- Presses a small brass lever back against its rest after the key has lifted it.
- Datum: the point on the lever's edge where the spring comes out, x pointing outward. Sizes in mm.
- The lever is 1.52 thick. It can hold the spring over 3 of length, in a slit 0.4 wide.
- Lever pivot at (1.6, −22.1).
- The free end bears on the underside of a fixed 3.0 dowel, centred at (20.0, 4.9) when the lever is at rest.
- The key turns the lever up to 7.8°, pressing the spring harder on the dowel; a stop limits it to 10.5°.
- The lever's own weight gives 0.6 N mm about its pivot, and the spring must clearly beat that in any position of the lock.
- Four levers are stacked at a pitch of 1.57, and their springs must not touch.
- 10,000 openings, indoors.
- Four in each lock: 8,000 a year.

With 20 mm between lever and dowel, a nearly straight leaf is the simplest spring. I cut it from flat spring steel wire, 0.3 × 1.3 mm, and oil it. The 1.3 mm width leaves 0.27 mm between neighbours, and the 0.3 mm thickness slips into the slit, where the lever's lip is pinched onto it.

Just outside the lever it bends by 10° on a 3 mm radius, so that it meets the underside of the dowel. It is made with 6° more bend than it has in place. That deflects it about 1.9 mm at the dowel, which gives 0.4 N; at 22.8 mm from the pivot that is 9 N mm, many times the lever's weight.

At full key lift the deflection is about 5.5 mm over 23.5 mm. The surface strain is 1.5 × 0.3 × 5.5 / 23.5², or 0.45 %, which hard spring wire can repeat. The contact also creeps outward, by about 4 mm at the stop, so the strip runs 5.5 mm past the dowel.

CAD program (OpenSCAD, mm):

```openscad
// Lever spring. A flat strip, from the bottom of the lever's slit to past the dowel that it bears on

$fn = 96;

SLIT_L = 3;
STRIP_T = 0.3;
STRIP_W = 1.3;
STRIP_ROOT = 1.5;
STRIP_R = 3;
STRIP_A = 10;
STRIP_L = 24;

BEND_STEPS = 8;

// A point of the bend, at radius r and a degrees past the root
function bend(r, a) = [STRIP_ROOT + r * sin(a), STRIP_R - r * cos(a)];

// One face of the strip, from the slit to the tip
function face(r) = concat(
    [[-SLIT_L, STRIP_R - r]],
    [for (i = [0 : BEND_STEPS]) bend(r, STRIP_A * i / BEND_STEPS)],
    [bend(r, STRIP_A) + STRIP_L * [cos(STRIP_A), sin(STRIP_A)]]
);

function reversed(points) = [for (i = [len(points) - 1 : -1 : 0]) points[i]];

module spring() {
    linear_extrude(height = STRIP_W, center = true)
        polygon(concat(
            face(STRIP_R + STRIP_T / 2),
            reversed(face(STRIP_R - STRIP_T / 2))
        ));
}

spring();
```
